A pair of these rails carries 15 units of 19 inch equipment between two upright channels; one design must serve both sides. Sideways sizes run outboard from the equipment's hole row: the channel's web is at 119.1 mm, and the opening's edge may lie at most 7.5 mm inboard. Holes follow EIA-310 and take M6 cage nuts for 9.5 mm squares in sheet up to 2.7 mm.

Depths run from the channel's front. Its front flange is 2 mm thick and stands 15 mm off the web. Earthing M6 cage nuts, whose points cut through the channel's paint, sit at 15.55 mm on unit centres and at 60 mm, 6.35 mm lower, with barbs 0.8 mm proud. Clamp screw heads, 25 to 43 mm deep, may reach 54 mm in from a rail's end.

Each rail carries 736 N down at the hole row and 230 N in depth at its ends. It needs two cable openings of 50 x 60 mm and an earth path to the channel. Above and below each opening a 2 mm gusset, spot welded to the back of the rail's web and to the inner face of its side flange, braces the two against the load in depth. Rooms are dry, and rails may stack end to end. Make 6,000 a year.

The flange lies inside the channel while the web stands ahead of it, so the section has a 20 mm step that passes behind the channel's front flange with 0.75 mm to spare. The side flange stops 57 mm from each end, clear of the clamp screws.

Galvanised steel of 2.5 mm is 2.6 mm when powder coated, just inside the cage nuts' grip. The flange's outer face stays bare for earth. Only 1.35 mm remains between the last square and the rail's end, which is too thin to punch, so the blank is laser cut and then folded on a brake.

Round 6.6 mm holes meet the front column. Slots 25.4 mm long meet the second and absorb its 6.35 mm offset either way up. With everything symmetric about the middle, the rail serves the other side when turned end for end. Its length is cut 0.4 mm short for stacking. Two 55 x 70 mm windows pass the cables, with strap slots above and below each.

CAD program (FreeCAD, mm):

```python
"""Rail 15U.

x runs outboard from the free edge, which lies 6.7 inboard of the hole row; y runs from the middle;
z runs back from the front face, which stands 14.75 ahead of the channel's front.
"""

import FreeCAD as App
import Part
from FreeCAD import Vector

U = 44.45
COAT = 0.05  # powder on each face
SQUARE = 9.5 + 2 * COAT  # for an M6 cage nut
UNIT_HOLES = (-15.875, 0, 15.875)  # about the middle of a unit
HOLE_ROW = 6.7  # from the rail's free edge: rows 465.1 apart leave 451.6 clear when coated, where 450 are needed
RAIL_T, RAIL_R = 2.5, 2  # sheet, 2.6 when coated, and inside bend radius
LONG_UNITS = 15
END_GAP = 0.4  # between two rails that stand end to end
RAIL_W, RAIL_DEPTH = 125, 88  # leaves 0.8 between the flange and the channel's web, for the cage nuts' barbs
STEP_X, STEP_H = 103, 20  # the step passes over the channel's flange
FLANGE_SETBACK = 57.15  # from each end, clear of the clamp screws
FIX_D, FIX_SLOT = 6.6, 25.4
FIX_HOLE_Z = STEP_H + RAIL_R + 2 * RAIL_T + FIX_D / 2  # clear of the bend; meets the channel's outer row
FIX_SLOT_Z = FIX_HOLE_Z + U  # meets its middle row
FIX_HOLE_SKIP, FIX_SLOT_SKIP = 1, 2  # units at each end that have none
WINDOW_W, WINDOW_L, WINDOW_R = 55, 70, 3
LONG_WINDOWS = [(56, -3.5 * U), (56, 3.5 * U)]
STRAP_L, STRAP_W, STRAP_Y = 30, 4, 44.5


def rail_length(units):
    return units * U - END_GAP


def flange_length(units):
    return units * U - 2 * FLANGE_SETBACK


def unit_middles(count):
    return [(i - (count - 1) / 2) * U for i in range(count)]


def bent_sheet(corners, length):
    """Extrude a profile of square corners (x, z, radius) along y, about the middle."""
    points = [Vector(x, -length / 2, z) for x, z, r in corners]
    edges = []
    start = points[0]
    for i in range(1, len(points)):
        corner, r = points[i], corners[i][2]
        if r == 0:
            edges.append(Part.LineSegment(start, corner).toShape())
            start = corner
            continue
        back = (points[i - 1] - corner).normalize() * r
        ahead = (points[i + 1] - corner).normalize() * r
        centre = corner + back + ahead
        middle = centre + (corner - centre).normalize() * r
        edges.append(Part.LineSegment(start, corner + back).toShape())
        edges.append(Part.Arc(corner + back, middle, corner + ahead).toShape())
        start = corner + ahead
    edges.append(Part.LineSegment(start, points[0]).toShape())
    return Part.Face(Part.Wire(edges)).extrude(Vector(0, length, 0))


def make_slot(length, width):
    """Slot cutter along x, centred on the origin, one sheet thick in z."""
    r = width / 2
    x = length / 2 - r
    wire = Part.Wire([
        Part.LineSegment(Vector(-x, -r, 0), Vector(x, -r, 0)).toShape(),
        Part.Arc(Vector(x, -r, 0), Vector(x + r, 0, 0), Vector(x, r, 0)).toShape(),
        Part.LineSegment(Vector(x, r, 0), Vector(-x, r, 0)).toShape(),
        Part.Arc(Vector(-x, r, 0), Vector(-x - r, 0, 0), Vector(-x, -r, 0)).toShape(),
    ])
    return Part.Face(wire).extrude(Vector(0, 0, RAIL_T))


units = LONG_UNITS
windows = LONG_WINDOWS

outer_r = RAIL_R + RAIL_T
step_edge = RAIL_W - outer_r

# Web and step; the step ends where the flange's bend begins, clear of the channel
rail = bent_sheet(
    [
        (0, 0, 0),
        (STEP_X + RAIL_T, 0, outer_r),
        (STEP_X + RAIL_T, STEP_H - RAIL_T, RAIL_R),
        (step_edge, STEP_H - RAIL_T, 0),
        (step_edge, STEP_H, 0),
        (STEP_X, STEP_H, outer_r),
        (STEP_X, RAIL_T, RAIL_R),
        (0, RAIL_T, 0),
    ],
    rail_length(units),
)

# Side flange
flange = bent_sheet(
    [
        (step_edge - RAIL_T, STEP_H - RAIL_T, 0),
        (RAIL_W, STEP_H - RAIL_T, outer_r),
        (RAIL_W, RAIL_DEPTH, 0),
        (RAIL_W - RAIL_T, RAIL_DEPTH, 0),
        (RAIL_W - RAIL_T, STEP_H, RAIL_R),
        (step_edge - RAIL_T, STEP_H, 0),
    ],
    flange_length(units),
)
rail = rail.fuse(flange).removeSplitter()

fix_slots = []
for y in unit_middles(units - 2 * FIX_SLOT_SKIP):
    slot = make_slot(FIX_SLOT, FIX_D)
    # Turns x to y, y to z and z to x
    slot.Placement = App.Placement(Vector(RAIL_W - RAIL_T, y, FIX_SLOT_Z), App.Rotation(Vector(1, 1, 1), 120))
    fix_slots.append(slot)
fix_holes = [
    Part.makeCylinder(FIX_D / 2, RAIL_T, Vector(RAIL_W - RAIL_T, y, FIX_HOLE_Z), Vector(1, 0, 0))
    for y in unit_middles(units - 2 * FIX_HOLE_SKIP)
]
rail = rail.cut(fix_slots + fix_holes)

# Equipment holes, cable windows and strap slots
equipment_holes = [
    Part.makeBox(SQUARE, SQUARE, RAIL_T, Vector(HOLE_ROW - SQUARE / 2, middle + y - SQUARE / 2, 0))
    for middle in unit_middles(units)
    for y in UNIT_HOLES
]
cable_windows = []
for x, y in windows:
    window = Part.makeBox(WINDOW_W, WINDOW_L, RAIL_T, Vector(x - WINDOW_W / 2, y - WINDOW_L / 2, 0))
    upright = [e for e in window.Edges if abs(e.tangentAt(e.FirstParameter).z) > 0.9]
    cable_windows.append(window.makeFillet(WINDOW_R, upright))
strap_slots = [
    make_slot(STRAP_L, STRAP_W).translated(Vector(x, y + dy, 0))
    for x, y in windows
    for dy in (-STRAP_Y, STRAP_Y)
]
rail = rail.cut(equipment_holes + cable_windows + strap_slots)

result = rail
Part.show(result)
```
